This is one of two halves of a hand-held pipe cutter's fixed body, 100,000 a year, for wet building sites. From the blade pin's axis on the joint plane (x to the handle, y up, z outward), it must take: a 42.2 mm pipe centred at (-29, -0.7); a 2.5 mm blade on z = 0 that swings 110 degrees; the blade pin's 4.9 mm nose, locked by a 0.8 mm plate that slides 2.8 mm at z = 7.5, with its thumb slider; a 5.9 mm pivot bolt at (19.8, -30.9) whose 11 mm hexagon must not turn; a lever 17.2 mm wide over both halves; a 3 mm spring rod at z = 5.9; the other half's 3 mm peg at (-22, -36.5) and 4 mm post at (142, 67.3); on that post, a latch 7.8 mm thick with a 9 mm wave washer; the 5 mm lug of the blade's return arm, which runs 17 mm from the blade pin and reaches z = 4.4; the drive pawl, 10.8 mm wide; the holding pawl's 6.9 mm spring, along y = -35.9 on the joint plane; the four 3.5 mm studs of the handle's rubber grip, also on the joint plane; M4 screws at (-29.9, -38.9) and (39.7, 24.6), and an M3 at (122, 62.8). Its share of the worst cut is about 2.7 kN up at the blade pin, 1 kN down in the cradle and about 1 kN down at the bolt.

The load runs from the blade pin round the cradle into the jaw, so the jaw stands 12.2 mm from the joint plane, against 10.6 mm at the pin. Die-cast A380 gives that shape and all the rooms in one shot, parted on the joint plane. Pockets up to 8.5 mm deep leave walls and ribs in place of a solid block, with 3 degrees of draft for the core.

The blade gets a room 1.4 mm deep, half of a 2.8 mm slot. The lever's room is 9 mm deep for its 8.6 mm half width. Both bores are reamed, 5 mm for the pin's nose and 6 mm for the bolt, and a 0.7 mm deep hexagonal pocket keeps the bolt from turning. The rod slides in a 3.1 mm drilled hole.

The peg enters a round hole and the post a slot that points at it, so the two never fight over their distance. A recess with its floor at z = 7.5 guides the lock plate. Powder coat protects the casting from rain.

The model, in CadQuery:

```python
"""Front half."""

import cadquery as cq
from math import atan2, copysign, cos, degrees, radians, sin, tan


def polar(r, angle, centre=(0, 0)):
    return centre[0] + r * cos(radians(angle)), centre[1] + r * sin(radians(angle))


PIVOT_AT, LATCH_AT = (19.8, -30.9), (142, 67.3)
TILT = -17  # of the head's steps, panel and slider
LEVER_OPEN = -26
BLADE_OPEN = -56
BLADE_SHUT = 54
LATCH_SHUT, LATCH_LUG, SLIDER_TRAVEL = -46, 231, 2.8
BORE = 6
NOSE_BORE = 5
PLAY = 0.1
DRAFT, CORE_DRAFT, RIM = 2, 3, 1.3
CRADLE_AT, CRADLE_R = (-29, -0.7), 21.3  # takes 1-1/4 in pipe, 42.2 outside
LIP, THROAT = polar(CRADLE_R, 197, CRADLE_AT), polar(CRADLE_R, 15, CRADLE_AT)
CRADLE = (*polar(CRADLE_R / cos(radians(89)), 286, CRADLE_AT), CRADLE_R)  # the tangents at the lip and the throat meet here, far below
BODY = [(*polar(4.2, 107, LIP), 2), (-54.5, -6, 6), (-61.2, -7.8, 2), (-61.2, -24.5, 37), (-41.2, -47.4, 28), (-18.5, -47.4, 15), (28, -37.9, 8.5),
        (23.2, -12.5, 28), (50.5, 19.5, 85), (101, 46.5, 150), (150.3, 62.7, 6.5), (147.5, 75, 6.5), (120, 72, 50),
        (60, 50, 50), (34, 46, 10), (24.5, 51.3, 7), (*polar(20.5, 105, THROAT), 8), CRADLE]
WAIST, BAND, JAW, PANEL, HEAD, HANDLE_TAPER = 10.6, 11, 12.2, 13.2, 12.1, 1.15  # half widths
HEAD_STEP, JAW_STEP, JAW_CREASE, JAW_BEVEL = 14.4, -23.5, -38, 7
HEAD_ZONE = [(-30, HEAD_STEP), (200, HEAD_STEP), (200, 130), (-30, 130)]
JAW_ZONE = [(-80, 0), (-28, 0), (-28, JAW_STEP), (18, JAW_STEP), (18, -9.5), (45, -19.5), (45, -70), (-80, -70)]
BAND_ZONE = [(15, 20), (15, 3), (45, 13.2), (45, 20)]
PANEL_PAD = [(4.5, -32.5, 2), (19, -32.5, 2), (19, 24, 2), (4.5, 24, 2)]
HEX_AF = 11
HEX_SEAT = 11.5
HEX_TURN = 37
SCREWS, SCREW_SEAT, SCREW_SINK_D = [(-29.9, -38.9), (39.7, 24.6)], 6, 9.2
TIP_SCREW, TIP_SCREW_SEAT, TIP_SINK_D = (122, 62.8), 4.3, 6.8  # under the grip
RECESS = [(0, 6.5, 0.6), (-4.8, -0.8, 4), (-4.8, -21.3, 4.6), (4.8, -21.3, 4.6), (4.8, -0.8, 4)]
RECESS_FLOOR, RECESS_BACK = 7.5, 3.3
SLOT = 1.4
BLADE_ROOM = ([(-59, 60), (-59, -21, 25), (-43, -38, 1.5), (-30, -32.4, 10), (10, -32.4, 10), (31, -18, 10),
               (39, 10, 30), (24, 32, 15), (15, 34, 1.5), (18.4, 43.3, 1), (17.2, 46), (17.2, 60)], SLOT)
STOP_FACE = LEVER_OPEN - 90  # the wall that the lever's heel meets
LEVER_ROOM = ([(12.3, -17.3, 3), (12.3, -35.4, 4), polar(7.6, STOP_FACE, PIVOT_AT), polar(16, STOP_FACE, PIVOT_AT), (36, -45), (36, -4), (22, -17.3, 3)], 9)
PAWL_ROOM = ([(20.5, -20), (40, -20), (40, 4.5), (24, 4.5, 2), (23, -8, 10)], 6.3)
TAIL_ROOM = ([(-11.2, -32.2, 0.5), (-11.2, -39.5, 0.5), (20, -39.5), (20, -30.6), (9.6, -30.6, 1), (8, -32.2, 1)], 3.7)
LATCH_STOP = LATCH_LUG + LATCH_SHUT - 1  # the drafted wall that the latch's lug meets
LATCH_ROOM = ([(-14, 14), (-14, 3.3, 0.8), (-5.4, 3.3), polar(5.4, LATCH_STOP), (*polar(7, LATCH_STOP), 0.4),
               (-6.2, -6.2, 6.5), (2, -8), (14, -8), (14, 14)], 4.15)
TRACK_W, TRACK_DEEP, TRACK_SLACK = 5.9, 4.7, 0.75  # the return arm's lug runs in it; its ends stop the arm and the shut blade
POCKETS = [  # between the walls and ribs of both halves: (depth, corners)
    (8.5, [(-58.6, -10.5), (-52.5, -9), (-48.5, -15.5), (-56, -22.5)]),
    (8.5, [(-47.2, -17.2), (-39, -23), (-46.5, -36), (-55, -24.5)]),
    (8.5, [(-37.2, -23.7), (-31, -25), (-31, -32), (-36, -35), (-37.5, -41.8), (-44.8, -37.3)]),
    (8.5, [(-22.5, -44.5), (-13.4, -43.4), (-13.4, -36.8)]),
    (8.5, [(-9, -38.7), (-1, -38.2), (-1, -33.2), (-9, -33.2)]),
    (8.5, [(1, -38.2), (9, -37.7), (9, -33.2), (1, -33.2)]),
    (8.5, [(-2.5, 9), (2, 9), (10, 23.3), (-2.5, 21)]),
    (8.5, [(-9.8, 22), (11, 25.7), (18, 43), (-7.5, 26)]),
    (8.5, [(6, 11.5), (22, 11.5), (12, 23.5)]),
    (8.5, [(13, 26), (24, 13), (33, 19), (32.5, 30), (20, 36.5), (17, 36)]),
    (8.3, [(22, 9.5), (24, 6.5), (35, 6.5), (48, 19), (37, 17.5)]),
    (6.5, [(21, 38.2), (34, 31.5), (46, 32), (45, 37.7), (23, 44.2)]),
    (6.5, [(47, 20.5), (50, 20), (62, 29.5), (58, 40), (48, 37.7)]),
    (6, [(64, 30.7), (79, 39), (75.5, 47.8), (60, 41)]),
    (5.5, [(81, 40), (97, 47), (94, 55.7), (77.5, 48.7)]),
    (5.2, [(99, 47.8), (118, 54.5), (116, 64), (96, 56.5)]),
    (4.8, [(127, 57.7), (134, 60.2), (133, 68), (127, 67)])]
FRONT_POCKETS = [(8.3, [(6.5, -3), (6, 9.5), (17, 9.5), (20.5, 5), (19.5, -14.8), (4.5, -14.8)]),
                 (RECESS_BACK, [(-4.8, -3.3), (2.1, -5.4), (0, -12.4), (-6.9, -10.3)])]
POCKET_R, FLOOR_R = 1.3, 0.8
PEG_AT, PEG_D, PEG_HIGH, POST_D = (-22, -36.5), 3, 3, 4
POST_SLOT, POST_SLOT_LEAN = (5.4, POST_D + 0.3), 32  # along the line to the peg
ROD_LEAN = 190
ROD_OFFSET = 9
ROD_Z = 5.9
ROD_AT = polar(4.1, ROD_LEAN, polar(ROD_OFFSET, ROD_LEAN - 90, PIVOT_AT))
ROD = (3, 30, 5)
GUIDE = (23, 28)
GUIDE_D = ROD[0] + PLAY
ROD_ROOMS = [([(-3, -3.9), (GUIDE[0] + 0.45, -3.9, 1), (GUIDE[0] + 0.45, 3.9, 1), (7.5, 3.9, 1), (0, 9), (-3, 9)], LEVER_ROOM[1]),
             ([(GUIDE[1] - 0.45, -4.4, 1), (42, -4.4, 3), (42, 4.4, 3), (GUIDE[1] - 0.45, 4.4, 1)], 9.4)]
SHELL_T = 1
SHOULDER, SHOULDER_EASE = 5, 0.3  # the handle is rounder than the shell, which so seats on its crown and flanks
GRIP_WALL = 1.8
GRIP_PULL = 22
CORE_LEAN = (0.5, 1.7)
UPPER_SEAM = [(-70, 57), (21.5, 57), (34, 38.5, 28), (56, 30, 33), (100, 51.7, 200), (140.7, 64, 8), (138, 80), (170, 80), (170, -60), (-70, -60)]
UPPER_CORE = [(10, 52.5, 8), (10, 10, 8), (160, 10, 8), (160, 75, 8), (122, 69, 100), (88, 56.8, 150), (49, 39, 28)]
UPPER_LUGS = [(52.5, 41.5), (67.5, 47.5), (86, 55.6), (107.2, 63.6)]
LUG_D, LUG_NECK = 3.5, 2.9  # the neck is a little shorter than the wall is thick, so that it draws the grip down
BLADE_T = 2.5
ARM_LUG_R = 17
ARM_LUG_TURN = 52
ARM_REST = BLADE_OPEN - 1
LATCH_HUB = 9.6
WASHER_ROOM = 0.4
LEG_Y = -6.8
LEG_LONG = 2.4
LEGS_W = 4.7
TROUGH_END, TROUGH = -16.4, 3
PIN_STEP = (BLADE_T / 2, 2.1)


def phase(v):
    return atan2(v.imag, v.real)


def rounds(corners, inset=0):
    """The round (centre, radius, start, middle, end) at each corner of a closed outline that is moved inward."""
    points = [complex(*c[:2]) for c in corners]
    ways = [(q - p) / abs(q - p) for p, q in zip(points, points[1:] + points[:1])]
    turns = [phase(b / a) for a, b in zip(ways[-1:] + ways, ways)]
    inward = copysign(1, sum(turns))
    found = []
    for corner, p, a, b, turn in zip(corners, points, ways[-1:] + ways, ways, turns):
        left = copysign(1, turn)
        along = (a + b) / abs(a + b)
        r = (*corner, 0)[2]
        if r:
            centre = p + a * r * (1j * left - tan(abs(turn) / 2))
            r -= inset * inward * left
        else:
            centre = p + 1j * inward * inset * along / cos(turn / 2)
        found.append((centre, r, *[centre - 1j * left * r * way for way in (a, along, b)]))
    return found


def outline(corners, inset=0):
    """A closed outline through corners (x, y) or (x, y, radius)."""
    found = rounds(corners, inset)
    at = found[0][2]
    path = cq.Workplane("XY").moveTo(at.real, at.imag)
    for _, r, start, middle, end in found:
        if abs(start - at) > 1e-6:
            path = path.lineTo(start.real, start.imag)
        if r:
            path = path.threePointArc((middle.real, middle.imag), (end.real, end.imag))
        at = end
    return path.close()


def drafted(corners, height, taper):
    """The outline raised from z = 0, with flat and conical walls that lean inward by the taper."""
    inset = height * tan(radians(taper))
    low, high = rounds(corners), rounds(corners, inset)
    faces = [cq.Face.makeFromWires(outline(corners).val()),
             cq.Face.makeFromWires(outline(corners, inset).val().translate(cq.Vector(0, 0, height)))]
    for i, (centre, r, start, _, end) in enumerate(low):
        before = low[i - 1][4]
        if abs(start - before) > 1e-6:
            wall = [(before, 0), (start, 0), (high[i][2], height), (high[i - 1][4], height)]
            faces.append(cq.Face.makeFromWires(cq.Wire.makePolygon([cq.Vector(p.real, p.imag, z) for p, z in wall], close=True)))
        if r:
            sweep = phase((end - centre) / (start - centre))
            first = phase((start if sweep > 0 else end) - centre)
            wedge = cq.Solid.makeCone(r, high[i][1], height, cq.Vector(0, 0, 0), cq.Vector(0, 0, 1), degrees(abs(sweep)))
            wedge = wedge.rotate(cq.Vector(0, 0, 0), cq.Vector(0, 0, 1), degrees(first)).translate(cq.Vector(centre.real, centre.imag, 0))
            faces += [f for f in wedge.Faces() if f.geomType() == "CONE"]
    return cq.Workplane(obj=cq.Solid.makeSolid(cq.Shell.makeShell(faces)))


def prism(corners, start, end, taper=0, rim=0):
    """The outline from z = start to z = end, narrowing by the taper, with the far rim rounded."""
    height = abs(end - start)
    part = drafted(corners, height, taper) if taper else outline(corners).extrude(height)
    if rim:
        part = part.faces(">Z").edges().fillet(rim)
    if end < start:
        part = part.mirror("XY")
    return part.translate((0, 0, start))


def placed(part, angle, at=(0, 0)):
    return part.rotate((0, 0, 0), (0, 0, 1), angle).translate((*at, 0))


def turned(profile):
    """A round piece about z, from its corners (r, z)."""
    return (cq.Workplane("XZ").polyline([(0, profile[0][1]), *profile, (0, profile[-1][1])]).close()
            .revolve(360, (0, 0), (0, 1)))


def pin(at, d, start, end, taper=0):
    return turned([(d / 2, start), (d / 2 - abs(end - start) * tan(radians(taper)), end)]).translate((*at, 0))


def flank(half, along=0, up=0):
    """A side face, half from the middle plane at the origin, that closes in along x and upward by these angles."""
    return cq.Plane((0, 0, half), (1, 0, -tan(radians(along))), (tan(radians(along)), tan(radians(up)), 1))


def side_edges(part, shared):
    """The rim of the side faces (1), or the crease between them (2)."""
    sides = part.faces().filter(lambda f: f.normalAt().z > 0.9)
    edges = [e for f in sides.vals() for e in f.Edges()]
    return [e for e in sides.edges().vals() if sum(e.isSame(other) for other in edges) == shared]


def slab(corners, flanks, rim):
    """The outline from the middle plane out to its side faces, with a rounded rim."""
    part = prism(corners, 0, 15, DRAFT)
    for plane in flanks:
        part = part.cut(cq.Workplane(plane).box(500, 500, 50, centered=(True, True, False)))
    if len(flanks) > 1:
        part = part.newObject(side_edges(part, 2)).fillet(10)
    return part.newObject(side_edges(part, 1)).fillet(rim)


def lug_hole(at):
    """The hole in the handle for a stud of a grip's rubber."""
    top = SHELL_T + 0.55
    hole = cq.Workplane("XZ", origin=(0, top, 0)).circle(LUG_D / 2 + 0.05).extrude(top + LUG_NECK + 2)
    return placed(hole, GRIP_PULL, at)


def arm_track():
    """The curved slot about the blade pin, with round ends."""
    low, high = TRACK_W / 2, TRACK_W / 2 - TRACK_DEEP * tan(radians(CORE_DRAFT))
    first, last = ARM_LUG_TURN + ARM_REST + TRACK_SLACK, ARM_LUG_TURN + BLADE_SHUT - TRACK_SLACK
    track = (cq.Workplane("XZ")
             .polyline([(ARM_LUG_R - low, 0), (ARM_LUG_R + low, 0), (ARM_LUG_R + high, TRACK_DEEP), (ARM_LUG_R - high, TRACK_DEEP)]).close()
             .revolve(last - first, (0, 0), (0, 1)))
    end = cq.Workplane(obj=cq.Solid.makeCone(low, high, TRACK_DEEP, cq.Vector(0, 0, 0), cq.Vector(0, 0, 1), 180))
    return (placed(track, first)
            .union(placed(end, first + 180, polar(ARM_LUG_R, first)))
            .union(placed(end, last, polar(ARM_LUG_R, last))))


# The half before it is hollowed
bevel = tan(radians(JAW_BEVEL))
bevel_lean = polar(-bevel, TILT + 90)
jaw_bevel = cq.Plane((0, 0, JAW - JAW_CREASE * bevel), (1, 0, -bevel_lean[0]), (*bevel_lean, 1))
half = slab(BODY, [flank(WAIST)], RIM).intersect(placed(prism([(-80, -60), (45, -60), (45, 18), (-80, 18)], 0, 15), TILT))
for flanks, zone in (([flank(HEAD, HANDLE_TAPER)], HEAD_ZONE), ([flank(BAND)], BAND_ZONE), ([flank(JAW), jaw_bevel], JAW_ZONE)):
    half = half.union(slab(BODY, flanks, RIM).intersect(placed(prism(zone, 0, 15, 8), TILT)))
half = half.union(placed(prism(PANEL_PAD, WAIST - 0.5, PANEL, 15, 0.5), TILT))

# All of one side that is handle and not grip
upper_seat = prism(UPPER_SEAM, 0, 30, DRAFT).union(slab(UPPER_CORE, [flank(HEAD - GRIP_WALL, *CORE_LEAN)], SHOULDER + SHOULDER_EASE))
half = half.intersect(upper_seat)

# Screw sinks, the slider's recess and the seat of the pivot bolt's head
top, end, w = LEG_Y + LEG_LONG / 2 + 0.7, LEG_Y - LEG_LONG / 2 - SLIDER_TRAVEL - 0.35, LEGS_W / 2 + 0.15
cuts = [pin(at, SCREW_SINK_D + 0.3, JAW + 0.5, SCREW_SEAT, CORE_DRAFT + 1) for at in SCREWS]
cuts += [
    pin(TIP_SCREW, TIP_SINK_D + 0.3, WAIST - 1, TIP_SCREW_SEAT, CORE_DRAFT + 1),
    placed(prism(RECESS, WAIST + 0.5, RECESS_FLOOR, CORE_DRAFT + 1), TILT),
    placed(prism([(-w, end, 0.8), (w, end, 0.8), (w, top, 0.8), (-w, top, 0.8)], RECESS_BACK, RECESS_FLOOR + 1, -1), TILT),
    placed(prism([(-1.6, TROUGH_END, 0.4), (1.6, TROUGH_END, 0.4), (1.6, LEG_Y), (-1.6, LEG_Y)], RECESS_FLOOR + 1, RECESS_FLOOR - TROUGH), TILT),
    prism([(*polar((HEX_AF + 0.4) / 2 / cos(radians(30)), HEX_TURN + 60 * k, PIVOT_AT), 0.5) for k in range(6)], JAW + 0.5, HEX_SEAT, CORE_DRAFT),
]

# What the core takes out of the half
cuts += [prism(corners, 0, depth, CORE_DRAFT) for corners, depth in (BLADE_ROOM, TAIL_ROOM)]
cuts.append(arm_track())
cuts += [prism(corners, 0, depth, CORE_DRAFT, 0.5) for corners, depth in (LEVER_ROOM, PAWL_ROOM)]
cuts.append(placed(prism(LATCH_ROOM[0], 0, LATCH_ROOM[1], CORE_DRAFT), 0, LATCH_AT))
cuts += [prism([(*c, POCKET_R) for c in corners], 0, depth, CORE_DRAFT, FLOOR_R) for depth, corners in POCKETS + FRONT_POCKETS]
cuts += [lug_hole(at) for at in UPPER_LUGS]
cuts += [placed(prism(corners, 0, depth, CORE_DRAFT, 0.4), ROD_LEAN, ROD_AT) for corners, depth in ROD_ROOMS]
cuts += [pin(at, d, 0, SCREW_SEAT + 1, 1) for at, d in (*[(at, 4.7) for at in SCREWS], (TIP_SCREW, 3.6))]
cuts.append(pin(PEG_AT, PEG_D + 0.35, 0, PEG_HIGH + 2, CORE_DRAFT))
long, wide = POST_SLOT[0] / 2, POST_SLOT[1] / 2
post_slot = prism([(-long, -wide, wide), (long, -wide, wide), (long, wide, wide), (-long, wide, wide)], 0, LATCH_ROOM[1] + PEG_HIGH, 1)
cuts.append(placed(post_slot, POST_SLOT_LEAN, LATCH_AT))
cuts.append(pin(LATCH_AT, LATCH_HUB, 0, LATCH_ROOM[1] + WASHER_ROOM))

# Bores for the blade pin, the pivot and the rod
cuts.append(turned([(NOSE_BORE / 2 + PIN_STEP[1], 0), (NOSE_BORE / 2, PIN_STEP[1]), (NOSE_BORE / 2, 15)]))
cuts.append(pin(PIVOT_AT, BORE, 0, 15))
guide = cq.Workplane("YZ", origin=(GUIDE[0] - 1, 0, ROD_Z)).circle(GUIDE_D / 2).extrude(GUIDE[1] - GUIDE[0] + 2)
cuts.append(placed(guide, ROD_LEAN, ROD_AT))

for tool in cuts:
    half = half.cut(tool)

result = half
```
